Once the wires are in a stator slot, something has to close its mouth, keep them in and insulate them from the teeth's tips.

What is there, by distance from the motor's axis:
- The mouth is 2.2 mm wide, from 48.5 to 50.3. The rotor turns at 47.9, so nothing may enter the mouth.
- Beyond 50.3 the slot is lined. The liner's inner faces are 3.2 mm apart there and open outward by 10° in all.
- The liner's free edges end at 50.3, and creepage round them must be at least 4 mm long.
- The liner is 60 mm long, and the closure goes in lengthwise together with the coil.

The winding reaches class F temperatures and is impregnated. The supply is 400 V from an inverter. Yearly need: 216,000.

A flat strip would cover the mouth but leave the liner's edges open to the wires. I use a U profile with its back on the teeth's tips and its legs up along the liner, inside it. The legs reach 4.5 mm out from the tips, so a creeping current has to pass that lap first.

The back is 3.2 mm wide over its corners and overlaps the 2.2 mm mouth by 0.5 on each side, so it cannot drop through toward the rotor. The corners are rounded by 0.8, which leaves 1.8 flat: the wedge rests on its roundings and can settle 0.03 into the mouth. The rotor is 2.4 away, but nothing may enter the mouth, so as drawn the wedge misses that need. The wall must come down to 0.35, with the corners rounded by 0.15 inside and 0.5 outside: that leaves 2.3 flat, wider than the mouth, and costs the U about 30% of its stiffness, which it can spare. The wall is 0.5 mm, stiff enough to be pushed in lengthwise and thin enough to leave the slot to the copper. The legs spread with the slot's 10°.

The section is constant, so strip is drawn through a heated die into the U and cut to the liner's 60 mm. Plain polyester is good for about 130 °C only, and class F means 155, so the strip must be a class F laminate: polyester film between polyester fleeces that are saturated with class F resin, as thick in all as the wall. Resin holds it for good.

The part in build123d (millimetres):

```python
"""Slot wedge. Its back lies on the teeth's tips, and its legs between liner and wires."""

import math
from build123d import *

STACK_L = 50
REGISTER_H = 2
IRON_L = STACK_L + 2 * REGISTER_H
SLOTS = 36
SLOT_ANGLE = 360 / SLOTS
TOOTH = 5
SLOT_START = 50.3
LINER_T, LINER_CUFF, LINER_PLAY = 0.25, 3, 0.02
LINER_L, LINED = IRON_L + 2 * LINER_CUFF, LINER_PLAY + LINER_T
WEDGE_T, WEDGE_H, WEDGE_R = 0.5, 4.5, 0.3  # a U inside the liner, which it laps by its legs


def outline(corners):
    """A closed figure through (x, y) or (x, y, corner radius), anticlockwise."""
    with BuildSketch() as figure:
        with BuildLine():
            Polyline([c[:2] for c in corners], close=True)
        make_face()
        for radius in {c[2] for c in corners if len(c) > 2}:
            spots = [Vector(c[:2]) for c in corners if c[2:] == (radius,)]
            fillet(figure.vertices().filter_by(lambda v: any((Vector(v) - s).length < 1e-4 for s in spots)), radius)
    return figure.sketch


def slot_half_width(x, inset=0.0):
    """The teeth are parallel, so the slot opens outward by the slot angle."""
    half = math.radians(SLOT_ANGLE / 2)
    return (x * math.sin(half) - TOOTH / 2 - inset) / math.cos(half)


def wedge_figure(inset):
    """The wedge's outside, or with its thickness as inset the room within it."""
    start, end, r = SLOT_START + inset, SLOT_START + WEDGE_H + inset, WEDGE_R + WEDGE_T - inset
    near, far = slot_half_width(start, LINED + inset), slot_half_width(end, LINED + inset)
    return outline([(start, -near, r), (end, -far), (end, far), (start, near, r)])


with BuildPart() as wedge:
    with BuildSketch():
        add(wedge_figure(0))
        add(wedge_figure(WEDGE_T), mode=Mode.SUBTRACT)
    extrude(amount=LINER_L)

result = wedge.part
```
